Two small magnets on a sliding carriage tell a fixed readhead that the travel has been overrun. This part carries them. Datum: mid-length of the carriage, on the centre line of the rebate that takes the part.

- Rebate: 4.5 mm wide, 5 mm deep, open at both ends of the 84 mm carriage, with a 0.5 mm radius in its inner corner.
- Threads in its floor: M1.6 at ±28 mm.
- Magnets: discs of 2 mm diameter and 1 mm thickness, facing the readhead. One on each side of the datum; the edge nearer the datum trips the signal, at 13 mm of travel.
- Readhead: passes 2.3 mm above the rebate's mouth, and nothing may stand out towards it.
- The magnets' field must reach the readhead undisturbed.
- 300 a year.

A steel bar would draw off part of the magnets' field, so this one is aluminium 6061-T6, milled and anodised. It fills the 4.5 × 5 mm rebate and ends level with its mouth. One long edge is rounded to 1 mm, which clears the 0.5 mm radius in the rebate's corner and lets the bar seat on both faces.

The magnets sit at ±14 mm, so that the edge nearer the middle of each 2 mm disc is at 13 mm. Their pockets are 2.1 mm wide and 1 mm deep, which brings them flush. A 1 mm hole runs on through the bar behind each.

Two M1.6 screws hold the bar. Their counterbores, 3.2 mm wide and 1.8 mm deep, sink the 1.6 mm heads. The bar is 84.6 mm long.

The model, in build123d:

```python
"""Limit bar."""

from collections import namedtuple
from build123d import *

STROKE, OVERRUN = 12.5, 1  # each way; the limits trip halfway through the overrun
BAR_W, BAR_H, BAR_L, BAR_R = 4.5, 5, 84.6, 1
LIMIT_D, LIMIT_T, BAR_SCREW_Z = 2, 1, 28
LIMIT_Z = STROKE + OVERRUN / 2 + LIMIT_D / 2  # a magnet's leading edge trips the limit
Holes = namedtuple("Holes", "face places d depth tapped bore sink reamed", defaults=(False, None, None, False))
BACK = (0, 1, 0)
PITCH = {1.6: 0.35, 2: 0.4, 2.5: 0.45, 3: 0.5, 4: 0.7, 5: 0.8}
RUN_OUT = 2
BOTH = (-1, 1)
REAM_STOCK, REAM_RUN_OUT = 0.2, 0.8
BAR_HOLES = {
    "bar screws": Holes(BACK, [(0, 0, s * BAR_SCREW_Z) for s in BOTH], 1.8, BAR_H, bore=(3.2, 1.8)),
    "limit magnets": Holes(BACK, [(0, 0, s * LIMIT_Z) for s in BOTH], 1, BAR_H, bore=(LIMIT_D + 0.1, LIMIT_T))}
MID = Align.CENTER
MAX = Align.MAX
BELOW = (MID, MID, MAX)


def pilot(h):
    """Diameter and depth of the drill that goes before a tap or reamer."""
    if h.tapped:
        return h.d - PITCH[h.d], h.depth + RUN_OUT * PITCH[h.d]
    return round(h.d - REAM_STOCK, 1), h.depth + REAM_RUN_OUT


def drill(table):
    """Cuts a table of holes in the part being built."""
    for h in table.values():
        with Locations(*[Plane(p, z_dir=h.face) for p in h.places]):
            Cylinder(h.d / 2, h.depth, align=BELOW, mode=Mode.SUBTRACT)
            if h.tapped or h.reamed:
                d, depth = pilot(h)
                Cylinder(d / 2, depth, align=BELOW, mode=Mode.SUBTRACT)
            if h.bore:
                Cylinder(h.bore[0] / 2, h.bore[1], align=BELOW, mode=Mode.SUBTRACT)
            if h.sink:
                Cone(0, h.sink / 2, h.sink / 2, align=BELOW, mode=Mode.SUBTRACT)


def nearest(sketch, *points):
    return [sketch.vertices().sort_by_distance((*p, 0))[0] for p in points]


with BuildPart() as bar:
    with BuildSketch() as section:
        Rectangle(BAR_W, BAR_H, align=(MID, MAX))
        fillet(nearest(section, (BAR_W / 2, -BAR_H)), BAR_R)
    extrude(amount=BAR_L / 2, both=True)
    drill(BAR_HOLES)

result = bar.part
```
